- Leads air from a hose into the first bellows on a glove finger, and passes the bellows' thrust to a clip.
- Datum: the middle of the clip's fork, on the air's axis. The fork is 1.6 mm thick with a slot 7.8 mm wide; on both sides the clip has a round seat of 10 mm.
- Bellows side: a soft LDPE neck begins 2.2 mm from the datum and ends at 9 mm. Its bore is 8.3 mm at the mouth and 8.9 mm further in. It needs an airtight, lasting joint.
- The folds follow, with 8.8 mm of bore at their roots and a length of 16 mm at rest. They buckle unless guided from inside. Another guide reaches in 3.5 mm from the far end, and the folds must be free to shorten by 2.2 mm on the axis while they bend back by 5°.
- Hose side: silicone, 4 mm bore and 7 mm outside, clamped from outside by a ring.
- Loads: -60 to +150 kPa, and 20 N along the axis.
- 150,000 a year.

The neck is polyethylene, so the nipple is too: HDPE welds to it all round and is stiff enough for the thrust. It is moulded on its side, where waist and barbs draw freely, and one stepped slide forms the bore.

A 10 mm collar, 4.4 mm long, has a waist of 7.6 mm diameter and 2 mm length that drops over the fork. Its shoulders take the 20 N.

Toward the bellows, a land of 8.98 mm presses into the 8.9 mm neck and holds it for welding. Beyond it a pilot tapers to 7.8 mm and reaches 9.4 mm into the folds. With 3.5 mm from the other end, 3.1 mm stay free: 2.2 for the stroke, 0.3 for the tilt of the pilot's 7 mm end face, 0.4 for play and 0.2 to spare. The play arises in the clips: the 2 mm waist can slide 0.2 mm either way on the 1.6 mm fork, and suction draws it toward the folds. The guide at the other end has the same play and, with bellows pulling equally on both its sides, may lie anywhere in it. Together that takes up to 0.4 mm, so a pilot of 10 mm could meet the other guide at about 4.2° instead of 5°.

The hose barb is 9 mm long, 4.4 mm on the shank and 5 mm at the crest, which stretches the hose's bore by a quarter. Its air hole is 1.8 mm at the mouth and widens by its draft to 2 mm at the barb's foot, and the main bore is 5 mm, so the wall is 1.2 mm at that foot and 1.3 mm at the waist.

The model, in FreeCAD:

```python
"""Inlet nipple."""

import math

import FreeCAD as App
import Part
from FreeCAD import Vector

SLIGHT_DRAFT = 0.6
FOOT_R = 0.4  # by which the collar's end slopes out to the foot of the hose barb
NECK_BORE = 8.9
MOUTH_BORE = 8.3
NECK_D = 10  # the clip's round seat, and the collar that lies in it
ANCHOR_L = 18
COLLAR_T, WAIST_D, WAIST_L = 4.4, 7.6, 2
SHANK_L = 3
SEAL_L = 2.8
NECK_PRESS = 0.08
GUIDE_L, GUIDE_TIP_D = (9.4, 3.5), 7.8  # this pilot and the one it faces; the gap allows for both nipples' play on their forks
NIPPLE_BORE = 5
NIPPLE_L, NIPPLE_D, NIPPLE_CREST, NIPPLE_MOUTH, NIPPLE_LAND = 9, 4.4, 5, 3.8, (5, 6)
AIR_D = 1.8
NECK_L = (ANCHOR_L - COLLAR_T) / 2
HOSE_STOP = COLLAR_T / 2 + FOOT_R  # from the middle of a nipple's waist to the foot of its barb
LEAD_IN = 0.4


def turned(points):
    outline = [Vector(r, 0, z) for r, z in points]
    face = Part.Face(Part.makePolygon(outline + outline[:1]))
    return face.revolve(Vector(0, 0, 0), Vector(0, 0, 1), 360)


def collar(way):
    """Half outline (radius, along) from the waist out to a face of the collar."""
    return [(d / 2, way * length / 2) for d, length in ((WAIST_D, WAIST_L), (NECK_D, WAIST_L), (NECK_D, COLLAR_T))]


def spigot(way, guide):
    """Half outline of the end that goes into a bellows, from the waist: shank, barb, and the pilot that reaches into the folds."""
    shank, land = MOUTH_BORE + NECK_PRESS, NECK_BORE + NECK_PRESS
    line = [(shank, 0), (shank, SHANK_L), (land, SHANK_L), (land, SHANK_L + SEAL_L), (MOUTH_BORE, NECK_L),
            (GUIDE_TIP_D, NECK_L + guide - LEAD_IN), (GUIDE_TIP_D - 2 * LEAD_IN, NECK_L + guide), (0, NECK_L + guide)]
    return collar(way) + [(d / 2, way * (COLLAR_T / 2 + z)) for d, z in line]


def barb(start, way):
    """Half outline of a hose nipple, from its foot to its mouth."""
    step, ramp = NIPPLE_LAND
    line = [(NIPPLE_D, 0), (NIPPLE_D, step), (NIPPLE_CREST, step), (NIPPLE_CREST, ramp), (NIPPLE_MOUTH, NIPPLE_L), (0, NIPPLE_L)]
    return [(d / 2, start + way * z) for d, z in line]


def passage(d, start, length):
    """A bore along Z that widens from its start."""
    end_r = d / 2 + length * math.tan(math.radians(SLIGHT_DRAFT))
    return Part.makeCone(d / 2, end_r, length, Vector(0, 0, start))


def nipple_bores():
    return [passage(NIPPLE_BORE, -WAIST_L / 2, ANCHOR_L + GUIDE_L[0]), passage(AIR_D, -HOSE_STOP - NIPPLE_L, ANCHOR_L)]


nipple = turned([*spigot(1, GUIDE_L[0]), *reversed(collar(-1) + barb(-HOSE_STOP, -1))])
for bore in nipple_bores():
    nipple = nipple.cut(bore)

result = nipple
Part.show(result)
```
